Two of these keep the tool plate of an air cylinder square, 4,000 a year in all. Datum is the rod's front end, which stands 2 mm deep in a 16.1 mm recess in the plate. An M10 screw through the plate enters the rod by 12.5 mm.

The rod runs in two sealed ball bushings for 16 mm shafts. With the plate fully out they span 44.5 to 104.5 mm from the datum, and a hard stop carries the rod 1.4 mm further forward. The full diameter must never leave the last seal. When the rod is drawn back 25 mm, and 1.3 mm more at a hard stop, a wiper lip comes to 13 mm from the datum. With the plate fully out, the body ends 106 mm from the datum, with 29 mm of free room behind it.

Load: 44.5 N across, acting 10 mm ahead of the datum. Life: 750 km. The rod must be held against turning while its screw is tightened.

Balls run directly on this surface, so it has to be hard. Stock shafting, hardened, ground and chromed to 15.99 mm, gives that without any grinding here. The ends are hard turned, and the M10 thread goes into the soft core, 15.5 mm deep.

Length follows from the last seal. At a hard stop it reaches 104.5 + 1.4 = 105.9 mm. A 107 mm rod with a 1 mm lead-in keeps its full diameter to 106 mm, which is only just enough, but a longer rod would stand out further behind the body. The lead-in guides the rod into the balls at assembly.

Two flats, 14 mm across and 9 mm long, take a spanner behind the plate and end 4 mm short of the wiper. Strength is ample: at the front bushing's centre the side load bends the rod with 3.1 N m, or about 8 MPa.

CAD program (build123d, mm):

```python
"""Guide rod."""

from build123d import *

ROD_D = 16
EDGE = 0.3  # broken edges and small lead-ins
M10 = (10, 1.5, 8.5)
GUIDE_THREAD, GUIDE_DRILL_DEPTH = 15.5, 18  # M10 in the plate end of each guide rod
ROD_FLATS, ROD_FLATS_L = 14, 9  # for a spanner behind the plate; they never reach a seal
ROD_CHAMFER = 0.5
GUIDE_ROD_D = 15.99
GUIDE_ROD_L, GUIDE_ROD_LEAD = 107, 1  # at a hard stop with the plate fully out, its chamfer stays behind the rear bushing's seal
UP = (Align.CENTER, Align.CENTER, Align.MIN)
DOWN = (Align.CENTER, Align.CENTER, Align.MAX)


def rims(part, d, z):
    """The circular edges of that diameter at height z."""
    return part.edges().filter_by(GeomType.CIRCLE).filter_by(lambda e: abs(2 * e.radius - d) < 1e-4 and abs(e.arc_center.Z - z) < 1e-4)


def recess(d, depth, edge=EDGE):
    """A flat-bottomed hole with a chamfered mouth at each current location."""
    Cylinder(d / 2, depth, align=DOWN, mode=Mode.SUBTRACT)
    Cone(d / 2, d / 2 + edge, edge, align=DOWN, mode=Mode.SUBTRACT)


def tapped_hole(thread, thread_depth, drill_depth, edge=EDGE):
    """A countersunk tapped hole at each current location."""
    major, _, drill = thread
    recess(major, thread_depth, edge)
    Cylinder(drill / 2, drill_depth, align=DOWN, mode=Mode.SUBTRACT)


with BuildPart() as rod:
    Cylinder(GUIDE_ROD_D / 2, GUIDE_ROD_L, align=UP)
    chamfer(rims(rod, GUIDE_ROD_D, 0), ROD_CHAMFER)
    chamfer(rims(rod, GUIDE_ROD_D, GUIDE_ROD_L), GUIDE_ROD_LEAD)
    with Locations(-Plane.XY):
        tapped_hole(M10, GUIDE_THREAD, GUIDE_DRILL_DEPTH)
    # Spanner flats, which hold the rod while its screw is tightened or undone.
    with GridLocations(ROD_FLATS + ROD_D, 0, 2, 1):
        Box(ROD_D, ROD_D, ROD_FLATS_L, align=UP, mode=Mode.SUBTRACT)

result = rod.part
```
